- Closes the front of a two-finger gripper, keeps its racks in their grooves and stops the fingers at both ends of travel.
- Datum: the centre of the housing's front face, y along the travel; mm.
- Housing: 56 × 116, corners R12, M3 threads at (±22, ±42).
- Racks: 64 long, one each side, from 7 to 17 off centre, 0.05 below the face.
- Finger feet pass through the cover to the racks: 7.6 wide, from 8 to 15.6 off centre, 16 long. With z pointing out of the face, the foot at +x must travel between y 2 and 53, the one at −x between −2 and −53.
- The fingers' undersides run 3.45 above the housing.
- Each pad can push 125 N, 81 above its rack.
- Indoors. 200 a year.

The fingers run 3.45 mm above the housing, which leaves room for a 3 mm plate. It is laser-cut from 6061-T6 to the housing's outline, tumbled and painted black. The M3 screws are countersunk; their heads are 1.9 mm deep, so they sit flush.

Each slot is 8.2 mm wide, 0.3 mm clear of the foot on either side, and 51 mm long. Its ends are the stops, so no separate ones are needed. Beyond the outer end 5 mm of plate remains.

When the fingers grip, the pack pushes the pads outward and tilts each rack, so its inner end lifts. At 125 N that is 10 Nm, or about 160 N spread over the rack's 64 mm length. That end always lies under solid plate, because each slot covers only its own finger's half.

Along the slot itself the plate overlaps the rack by only 0.7 mm on the side toward the centre and 1.1 mm on the other, so a hard inward knock on a fingertip is the weaker case.

The model, in build123d:

```python
"""Gripper cover. Keeps the racks in their ways; the ends of its slots stop the fingers."""

from build123d import *

CLEAR = {2: 2.4, 2.5: 2.9, 3: 3.4, 4: 4.5, 5: 5.5, 6: 6.6, 8: 9}
SINK = 2.24  # countersink across, in screw diameters
GRIP_HEAD = (56, 116, 24)
GRIP_COVER_T = 3
MODULE = 1
PINION_TEETH = 16
RACK = (10, 64, 10)
STROKE = 70
FINGER_W = 16
PAD = (16, 50, 2)
ORIGIN, FLIP = Location(), Rot(180, 0, 0)
DOWN = (Align.CENTER, Align.CENTER, Align.MAX)
CUT = Mode.SUBTRACT


def panel(width, height, radius, at=(0, 0), plane=Plane.XY):
    with BuildSketch(plane) as sketch:
        with Locations(at):
            RectangleRounded(width, height, radius)
    return sketch.sketch


def spots(points, z, down=False):
    return [Pos(x, y, z) * (FLIP if down else ORIGIN) for x, y, *_ in points]


def four(x, y, about=(0, 0)):
    return [(about[0] + i * x, about[1] + k * y) for i in (-1, 1) for k in (-1, 1)]


def moved(places, by):
    return [p * Pos(0, 0, by) for p in places]


def bore(places, d, depth, mode=CUT):
    with Locations(*places):
        Cylinder(d / 2, depth, align=DOWN, mode=mode)


def countersink(places, m, depth, sunk=0):
    bore(places, CLEAR[m], depth)
    with Locations(*moved(places, sunk)):
        Cone(m / 2, SINK * m / 2 + sunk, (SINK - 1) * m / 2 + sunk, align=DOWN, mode=CUT)


def block(x, y, z, mode=Mode.ADD, at=ORIGIN):
    """A box between pairs of coordinates."""
    with Locations(at * Pos(*(sum(v) / 2 for v in (x, y, z)))):
        Box(*(abs(v[1] - v[0]) for v in (x, y, z)), mode=mode)


GRIP_COVER_SCREWS = four(22, 42)
RACK_IN = MODULE * (PINION_TEETH / 2 - 1)  # the racks' tips, from the axis
LUG = (RACK_IN + 1, RACK_IN + RACK[0] - 1.4)  # a finger's foot, which stays inside the rack's way


def grip_plan():
    return panel(*GRIP_HEAD[:2], 12)


with BuildPart() as part:
    extrude(grip_plan(), GRIP_COVER_T)
    for at in (ORIGIN, Rot(0, 0, 180)):
        block((LUG[0] - 0.3, LUG[1] + 0.3), (PAD[2], PAD[2] + STROKE / 2 + FINGER_W), (0, GRIP_COVER_T), CUT, at)
    countersink(spots(GRIP_COVER_SCREWS, GRIP_COVER_T), 3, GRIP_COVER_T)

result = part.part
```
